A thin flash drive needs a lid that closes its case, clamps the board and draws heat from the chips.

Datum: middle of the lower rear edge of the case; y forward, z up (mm).

- Rests on the base's rim at z = 6.3, outline 76 × 104.9, corner radius 1.5; top at z = 7.5.
- The rim is 1.2 wide, with corner lugs 4.4 × 10.2 and one of 10.5 × 3.6 at the front left.
- Board top at z = 4.535; M2 × 6 countersunk screws, 3 mm heads, at x = -29.7 and 24, y = 3.5 and 95.5, must not stand proud.
- Base seats at (±20, 48.5), z = 1.9, reached through 5.2 mm board holes; M2 × 5 screws come from below.
- Chip tops: z = 5.735 over 19 × 19 at (-10, 24); z = 5.535 over 60 × 18 at (0, 62). Pads 1 thick, squeezed 10 to 30%.
- Closes the 20 mm card opening above the board at x = -10.
- Lamp light passes the front at x = 20 to 23.6.
- Label 63 × 26 × 0.1, flush.
- Yearly need: 200,000.

The chips' heat must spread over the whole lid, and the lid needs bosses of two lengths. Die-cast aluminium A380 gives both in one piece, as a 1.2 mm plate.

Four bosses, 4.8 mm across at the root and 4.7 mm at the tip, press the board at its corner screws, whose heads are sunk below the top. The pads push the lid up in the middle, where it would otherwise be free over 92 mm. Two posts therefore reach through the board to the base, and are tapped for the screws from below. They are 4 mm across at the tip and widen by 2° a side for release from the die.

Both pad gaps come to 0.765 mm, because a 0.2 mm pocket takes up the controller's extra height. That is a squeeze of 23.5%.

A lip, 1.3 mm wide at the root and 1.4 mm deep, hangs inside the seam with 0.3 mm of play and is left out at the lamps. A small shutter closes the card opening to 0.2 mm above the board. With straight sides, the lip, the shutter and the four corner bosses would drag in the die, so they narrow toward their tips by 2° a side, like the posts. Over their height of at most 1.8 mm that takes 0.06 mm off each side, and costs no play. The label lies in a recess 0.15 mm deep. Two shallow recesses surround the rear screws.

The part in FreeCAD (millimetres):

```python
"""Cover."""

import FreeCAD as App
import Part
from FreeCAD import Vector
import math

drive_w, drive_l, drive_h = 76, 112.75, 7.5  # SFF-TA-1008 E3.S
tongue_x = -10
tongue_l = 7.85
board_t = 1.57
case_l, case_r, cover_t = drive_l - tongue_l, 1.5, 1.2
mid_z, seam_z = drive_h / 2, drive_h - cover_t
board_top = mid_z + board_t / 2
case_wall = 1.2
outer_draft = 1
tip_draft = 2 * outer_draft  # frees the lip, the shutter, the bosses and the posts from the die
lip_w = 1.3
lip_h = 1.4
lip_play = 0.3
seat_d = 4.8
mouth_w, mouth_play, shutter_y = 20, 0.2, 0.3
screw_xs, screw_ys = (-29.7, 24), (3.5, 95.5)
case_screws = [(screw_xs[i], screw_ys[j]) for i, j in ((0, 0), (1, 0), (1, 1), (0, 1))]
m2 = 2
m2_clear = 2.2
m2_sink = 4
m2_drop = 0.35
short_l = 5
ties = [(-20, 48.5), (20, 48.5)]
tie_d = 4
tie_z = 1.9
lug_w, lug_l, peg_lug = 4.4, 10.2, (10.5, 3.6)
recess_w, recess_l, recess_y, recess_depth = 10, 9.2, 6, 0.2
label_w = 63
label_l = 26
label_y = 78.5
label_depth = 0.15
sheet_r = 1
controller_at = (tongue_x, 24)
controller_size = (19, 19, 1.2)
flash_size = (12, 18, 1)
lamp_xs = (20, 23.6)
pipe_d = 2


def outline(corners, z, radius=0, inset=0):
    """A closed wire through square corners, given counterclockwise. The inset moves its sides inward and keeps the centres of the rounds."""
    points, arcs = [], []
    for i, corner in enumerate(corners):
        u = (corner - corners[i - 1]).normalize()
        v = (corners[(i + 1) % len(corners)] - corner).normalize()
        p = corner + Vector(-u.y - v.y, u.x + v.x, 0) * inset + Vector(0, 0, z)
        points.append(p)
        if radius:
            r = radius - inset if u.cross(v).z > 0 else radius + inset
            arcs.append((p - u * r, p + (v - u) * (r * (1 - math.sqrt(0.5))), p + v * r))
    if not radius:
        return Part.makePolygon(points + points[:1])
    edges = []
    for i, arc in enumerate(arcs):
        edges.append(Part.Arc(*arc).toShape())
        edges.append(Part.LineSegment(arc[2], arcs[(i + 1) % len(arcs)][0]).toShape())
    return Part.Wire(edges)


def prism(corners, z, height, radius=0, draft=0):
    """A prism from z, up or down by its height. It narrows by a draft angle."""
    base = outline(corners, z, radius)
    if not draft:
        return Part.Face(base).extrude(Vector(0, 0, height))
    inset = abs(height) * math.tan(math.radians(draft))
    return Part.makeLoft([base, outline(corners, z + height, radius, inset)], True, True)


def rect(x, y, w, l):
    """The corners of a rectangle about its centre."""
    return [
        Vector(x - w / 2, y - l / 2, 0),
        Vector(x + w / 2, y - l / 2, 0),
        Vector(x + w / 2, y + l / 2, 0),
        Vector(x - w / 2, y + l / 2, 0),
    ]


def case_room(depth, inset=0, draft=0):
    """The inside of the case below the seam, clear of the lugs for the side threads and the pegs. It narrows downward by a draft angle."""
    wall_x = drive_w / 2 - case_wall - inset
    lug_x = drive_w / 2 - lug_w - inset
    peg_x = peg_lug[0] + inset - drive_w / 2
    front, back = case_wall + inset, case_l - case_wall - inset
    lug_front, lug_back = lug_l + inset, case_l - lug_l - inset
    peg_y = case_l - peg_lug[1] - inset
    corners = [
        Vector(-lug_x, front, 0),
        Vector(lug_x, front, 0),
        Vector(lug_x, lug_front, 0),
        Vector(wall_x, lug_front, 0),
        Vector(wall_x, lug_back, 0),
        Vector(lug_x, lug_back, 0),
        Vector(lug_x, back, 0),
        Vector(peg_x, back, 0),
        Vector(peg_x, peg_y, 0),
        Vector(-lug_x, peg_y, 0),
        Vector(-lug_x, lug_back, 0),
        Vector(-wall_x, lug_back, 0),
        Vector(-wall_x, lug_front, 0),
        Vector(-lug_x, lug_front, 0),
    ]
    return prism(corners, seam_z, -depth, 1, draft)


drilled = True

recesses = [(x, recess_y) for x in screw_xs]

cover = prism(rect(0, case_l / 2, drive_w, case_l), seam_z, cover_t, case_r, outer_draft)

# lip inside the seam
lip = case_room(lip_h, lip_play, tip_draft)
lip = lip.cut(case_room(lip_h, lip_play + lip_w, -tip_draft))
lip = lip.cut(
    prism(
        rect(sum(lamp_xs) / 2, case_l, lamp_xs[1] - lamp_xs[0] + 2 * pipe_d, 6 * case_wall),
        seam_z,
        -lip_h,
        draft=-tip_draft,
    )
)
cover = cover.fuse(lip)

# bosses that clamp the board
boss_h = seam_z - board_top
boss_tip_r = seat_d / 2 - boss_h * math.tan(math.radians(tip_draft))
boss_room = case_room(boss_h, lip_play, tip_draft)
for x, y in case_screws:
    boss = Part.makeCone(boss_tip_r, seat_d / 2, boss_h, Vector(x, y, board_top))
    cover = cover.fuse(boss.common(boss_room))

tie_h = seam_z - tie_z
tie_top_r = tie_d / 2 + tie_h * math.tan(math.radians(tip_draft))
for x, y in ties:
    cover = cover.fuse(Part.makeCone(tie_d / 2, tie_top_r, tie_h, Vector(x, y, tie_z)))

# the controller stands higher than the flash
cover = cover.cut(
    prism(
        rect(*controller_at, controller_size[0] + 2, controller_size[1] + 2),
        seam_z,
        controller_size[2] - flash_size[2],
        2,
    )
)

cover = cover.cut(
    prism(rect(0, label_y, label_w + 0.6, label_l + 0.6), drive_h, -label_depth, sheet_r + 0.3)
)

cover = cover.fuse(
    prism(
        rect(
            tongue_x,
            (shutter_y + case_wall + lip_play + lip_w) / 2,
            mouth_w - 2 * mouth_play,
            case_wall + lip_play + lip_w - shutter_y,
        ),
        seam_z,
        board_top + mouth_play - seam_z,
        draft=tip_draft,
    )
)

for x, y in recesses:
    cover = cover.cut(prism(rect(x, y, recess_w, recess_l), drive_h, -recess_depth, 0.5))

# keeps the wall even under the recesses, and ends within the lip
recess_room = case_room(recess_depth, lip_play + lip_w / 2)
for x, y in recesses:
    pad = prism(
        rect(x, y, recess_w + 2 * cover_t, recess_l + 2 * cover_t), seam_z, -recess_depth, cover_t
    )
    cover = cover.fuse(pad.common(recess_room))

if drilled:
    sink_z = drive_h - m2_drop
    for x, y in case_screws:
        cover = cover.cut(Part.makeCylinder(m2_sink / 2, m2_drop, Vector(x, y, sink_z)))
        cover = cover.cut(
            Part.makeCone(0, m2_sink / 2, m2_sink / 2, Vector(x, y, sink_z - m2_sink / 2))
        )
        cover = cover.cut(Part.makeCylinder(m2_clear / 2, sink_z, Vector(x, y, 0)))
    for x, y in ties:
        cover = cover.cut(Part.makeCylinder(m2 / 2, short_l + 1 - tie_z, Vector(x, y, tie_z)))

result = cover.removeSplitter()
Part.show(result)
```
